A toothed belt drives each carriage of our robot through a grooved jaw. This part has two jobs: it keeps the belt's teeth in the jaw's grooves, and it trips the axis's home sensor.

Datum: the jaw's top face, midway between its two M3 threads, which are 11 apart along the travel. The jaw is 18 long. The carriage is screwed down on top through those threads and clamps whatever lies between. To one side, the belt's smooth back is 5.85 from the screw line; the belt spans 1.3 to 16.3 below the datum. To the other side, the sensor's slot is centred 7.5 from the screw line. It is 3.2 wide, open at the top 6.3 below the datum, and its floor is 14.3 below. Whatever runs into the slot also passes over the heads of the sensor's two screws, whose tops are 12.65 below.

The jaw's teeth take the belt's pull, up to about 200 N. Belt thickness varies a little. 1,200 a year, indoors.

One bent strip does both jobs. It is a U of 1.2 mm stainless, 18 long, with a flat base clamped between jaw and carriage.

The longer leg, 14 deep, stands behind the belt. As drawn it squeezes the belt by 0.2, so the teeth stay seated. Since belts vary, the two screw holes are slots, 3.4 by 4.2, with the long way across the belt. The fitter pushes the leg against the belt and then tightens the screws.

The other leg is the flag. It is 13 deep, enters the sensor's slot by 5.5 and stays 2.5 off its floor and 0.85 above the screw heads. At 1.2 thick it has 1.0 of air on each side as drawn. It moves along when the other leg is set, by 0.6 at most, and that still leaves 0.4.

Blanks are laser cut, bent to a 1.2 inside radius, tumbled and passivated. Tumbling takes the burr off the edges that touch the belt. Stainless needs no coat that could rub off there. How well the leg resists teeth climbing at full pull is still to be tested.

CAD program (build123d, mm):

```python
"""Belt keeper. One leg squeezes the belt into the jaw, set in two slots; the other is the home sensor's flag.

Built upside down: z = 0 is the face under the carriage, the jaw's top face is at z = 1.2, and +z points down in the machine. The belt is toward -y.
"""

import math
from build123d import *

def pm(*sizes):
    """Each size to both sides of the middle."""
    return [side * size for size in sizes for side in (-1, 1)]


def grid(first, second):
    return [(a, b) for a in first for b in second]


CLEAR = {2.5: 2.9, 3: 3.4, 4: 4.5, 5: 5.5, 6: 6.6, 8: 9}
SHEET = 1.5
BELT_PITCH = 3
TEETH = 20
PITCH_R = BELT_PITCH * TEETH / (2 * math.pi)
BELT_BACK = PITCH_R + 0.8
JAW_L = 18
JAW_V = 4.5
JAW_SCREWS = pm(5.5)
KEEPER_T, KEEPER_SQUEEZE, KEEPER_SLOT = 1.2, 0.2, (CLEAR[3], 4.2)
SENSOR_V = -3
WAY = {"+X": (1, 0, 0), "-X": (-1, 0, 0), "+Y": (0, 1, 0), "-Y": (0, -1, 0), "+Z": (0, 0, 1), "-Z": (0, 0, -1)}


def on(face, level, pattern=((0, 0),)):
    """Places on the face that looks that way, each with its z out of the face."""
    point = {"X": lambda a, b: (level, a, b), "Y": lambda a, b: (a, level, b), "Z": lambda a, b: (a, b, level)}[face[1]]
    return [Plane(point(a, b), (0, 1, 0) if face[1] == "X" else (1, 0, 0), WAY[face]).location for a, b in pattern]


def slab(xs, ys, zs, mode=Mode.ADD):
    with Locations((sum(xs) / 2, sum(ys) / 2, sum(zs) / 2)):
        Box(*[abs(b - a) for a, b in (xs, ys, zs)], mode=mode)


def window(places, size, radius, depth):
    with BuildSketch(*[Plane(place) for place in places]) as opening:
        RectangleRounded(*size, radius)
    extrude(opening.sketch, -depth, mode=Mode.SUBTRACT)


def tray(plane, xs, ys, heights, t=SHEET):
    """Adds a sheet on the plane with flanges folded up, inside radius t; xs and ys are its outside sizes."""
    flat = {"X": list(xs), "Y": list(ys)}
    for side in heights:
        flat[side[1]][side[0] == "+"] -= 2 * t * sum(WAY[side])
    with Locations(plane.location):
        slab(flat["X"], flat["Y"], (0, t))
    for side, height in heights.items():
        along = "Y" if side[1] == "X" else "X"
        wing = 2 * t if along == "Y" else t - 0.3  # the flanges at x cover the edges of those at y
        low, high = flat[along]
        spans = [(low, high), (low - wing * ("-" + along in heights), high + wing * ("+" + along in heights))]
        edge = flat[side[1]][side[0] == "+"]
        for is_wall, (start, end) in enumerate(spans):
            middle = (edge, (start + end) / 2, 0) if along == "Y" else ((start + end) / 2, edge, 0)
            across = Plane(middle, WAY[side], Vector(WAY[side]).cross(Vector(WAY["+Z"])))
            with BuildSketch(Plane(plane.location * across.location)) as section, Locations((t * is_wall, 2 * t)):
                if is_wall:
                    Rectangle(t, height - 2 * t, align=Align.MIN)
                else:
                    Circle(2 * t)
                    Circle(t, mode=Mode.SUBTRACT)
                    Rectangle(2 * t, 2 * t, align=(Align.MIN, Align.MAX), mode=Mode.INTERSECT)
            extrude(section.sketch, (end - start) / 2, both=True)


with BuildPart() as keeper:
    tray(Plane.XY, pm(JAW_L / 2), (JAW_V - BELT_BACK - KEEPER_T + KEEPER_SQUEEZE, JAW_V - SENSOR_V + KEEPER_T / 2), {"-Y": 14, "+Y": 13}, KEEPER_T)
    window(on("-Z", 0, grid(JAW_SCREWS, [0])), KEEPER_SLOT, 1.6, KEEPER_T)

result = keeper.part
```
